- Covers the motor and air valve behind a moving head that travels at 500 mm/s.
- Datum: the head's rail seat, centreline and beam's mid-height; distances "behind" are from the seat.
- Back plate ends 9 behind; the front cover's top is 151 up, and the two should look like one box.
- Shelf below: top face 88 up, side flanges 110 apart outside, M3 threads 77 up, 35 and 95 behind.
- Motor: 56.4 square about (24, 119), may be set 2 higher, reaches 103 behind with its plug, and gets warm.
- Air valve: 9 mm inlet at x −36, 97 up, pointing to the rear as far as 118 behind; two 4 mm tubes rise at x −36, 67 and 85 behind, through a 48 × 14 oval grommet.
- The glue hose is clipped with one M3 screw to the rear, at (−14, 135).
- Cable chain starts 160 behind.
- The head passes over the fixed beam, whose covers and screw heads reach 66.3 up.
- Yearly need: 300.

The shelf closes the bottom and the back plate the front, so the hood needs only a top and three walls. It is 1.2 mm DC01 with three folds, light enough for a head that starts and stops all day.

Its top lies at 151 mm, level with the front cover. The inner face is then at 149.8, and the motor at its highest setting reaches 119 + 28.2 + 2 = 149.2, so 0.6 mm is left. The rear wall's inner face stands 113.8 mm back, over 10 mm behind the motor's plug.

That wall ends 0.5 mm above the shelf. A notch 11 mm wide, open at the bottom, lets the hood drop over the 9 mm air inlet. Six slots, 3 × 34 mm, behind the motor let warm air out. The top has an oval hole for the tubes' grommet.

The side walls reach below the shelf to its screws. They have no nominal gap to the flanges, and spring apart for the paint.

The part in FreeCAD (millimetres):

```python
"""Z hood. Over the Z motor, behind the Z cover.

x runs to the right, y up from the beam's mid-height, z toward the front from the rail seat.
So UP points to the front here, DOWN to the rear and FRONT down.
"""

import FreeCAD as App
import Part
from FreeCAD import Vector

UP = Vector(0, 0, 1)
DOWN = Vector(0, 0, -1)
FRONT = Vector(0, -1, 0)
CLEARANCE = {3: 3.4, 4: 4.5, 5: 5.5, 6: 6.6, 8: 9}


def grid(xs, ys):
    return [(x, y) for y in ys for x in xs]


def both(size):
    return (-size, size)


def row(count, pitch, middle=0):
    return [middle + (k - (count - 1) / 2) * pitch for k in range(count)]


COVER_T = 1.2
SHELF_T = 3
BEAM_Z = 377
GROMMET = (48, 14)
CHAIN_H = 15
CHAIN_R = 55
CHAIN_BEND_Z = 399.5
BED_BACK = -9
HEAD_W = 110
HEAD_TOP = 151
HEAD_REAR = -115
HOOD_LOW = 69
Z_BELT_X = 24
Z_MOTOR_Y = 119
Z_HOOD_SCREWS_Z = (-35, -95)
Z_HOOD_SCREW_Y = 77
SHELF_Y = CHAIN_BEND_Z + CHAIN_R + CHAIN_H / 2 - BEAM_Z
SOLENOID_X = -36
SOLENOID_OUTLETS_Z = (-67, -85)
HOSE_CLIP_AT = (-14, 135)  # for the glue hose, on the back of the hood


def level(z, points):
    return [Vector(x, y, z) for x, y in points]


def block(xs, ys, zs):
    size = [abs(b - a) for a, b in (xs, ys, zs)]
    return Part.makeBox(*size, Vector(min(xs), min(ys), min(zs)))


def window(points, along, out, size, depth):
    """Slots of size (width, length), from the points on the inner face outward."""
    width, length = size
    a = along * ((length - width) / 2)
    b = along.cross(out) * (width / 2)
    tip = along * (length / 2)
    slots = []
    for p in points:
        outline = Part.Wire([
            Part.LineSegment(p - a + b, p + a + b).toShape(),
            Part.Arc(p + a + b, p + tip, p + a - b).toShape(),
            Part.LineSegment(p + a - b, p - a - b).toShape(),
            Part.Arc(p - a - b, p - tip, p - a + b).toShape(),
        ])
        slots.append(Part.Face(outline).extrude(out * depth))
    return slots


def drill(points, out, d, depth):
    return [Part.makeCylinder(d / 2, depth, p, out * -1) for p in points]


def fold(middle, out, toward, width, leg, t, r=None):
    """A flange. Its bend starts at the sheet's edge, of which middle is the inner face's middle; leg is its outside height."""
    r = r or t
    axis = out.cross(toward)
    corner = middle - axis * (width / 2)
    c = 0.5 ** 0.5

    def at(x, y):
        return corner + out * x + toward * y

    section = Part.Wire([
        Part.Arc(at(0, -t), at((r + t) * c, r - (r + t) * c), at(r + t, r)).toShape(),
        Part.LineSegment(at(r + t, r), at(r + t, leg - t)).toShape(),
        Part.LineSegment(at(r + t, leg - t), at(r, leg - t)).toShape(),
        Part.LineSegment(at(r, leg - t), at(r, r)).toShape(),
        Part.Arc(at(r, r), at(r * c, r - r * c), at(0, 0)).toShape(),
        Part.LineSegment(at(0, 0), at(0, -t)).toShape(),
    ])
    return Part.Face(section).extrude(axis * width)


HOOD_GROMMET_AT = (SOLENOID_X, sum(SOLENOID_OUTLETS_Z) / 2)

t, half, start, rear = COVER_T, HEAD_W / 2 - COVER_T, BED_BACK - 0.3, HEAD_REAR + 2 * COVER_T
hood = block(both(half), (HEAD_TOP - t, HEAD_TOP), (rear, start))
sheets = [fold(Vector(0, HEAD_TOP - t, rear), DOWN, FRONT, 2 * half - 0.6, HEAD_TOP - SHELF_Y - SHELF_T - 0.5, t)]
cuts = []
for s in both(1):
    side = Vector(s, 0, 0)
    sheets.append(fold(Vector(s * half, HEAD_TOP - t, (start + rear + 0.3) / 2), side, FRONT, start - rear - 0.3, HEAD_TOP - HOOD_LOW, t))
    sheets.append(block((s * HEAD_W / 2, s * (HEAD_W / 2 + t)), (HOOD_LOW, HEAD_TOP - 2 * t), (HEAD_REAR, rear + 0.3)))
    cuts += drill([Vector(s * (HEAD_W / 2 + t), Z_HOOD_SCREW_Y, z) for z in Z_HOOD_SCREWS_Z], side, 3.6, t)
hood = hood.multiFuse(sheets).removeSplitter()

cuts += window(level(HEAD_REAR + t, [(SOLENOID_X, SHELF_Y)]), FRONT, DOWN, (11, 36), t)  # the solenoid's inlet
grommet = Vector(HOOD_GROMMET_AT[0], HEAD_TOP - t, HOOD_GROMMET_AT[1])
cuts += window([grommet], UP, FRONT * -1, GROMMET[::-1], t)  # the air valve's two tubes rise through here
cuts += drill(level(HEAD_REAR + t, [HOSE_CLIP_AT]), UP, CLEARANCE[3], t)
cuts += window(level(HEAD_REAR + t, grid(row(6, 8, Z_BELT_X - 4), [Z_MOTOR_Y])), FRONT, DOWN, (3, 34), t)

result = hood.cut(cuts).removeSplitter()
Part.show(result)
```
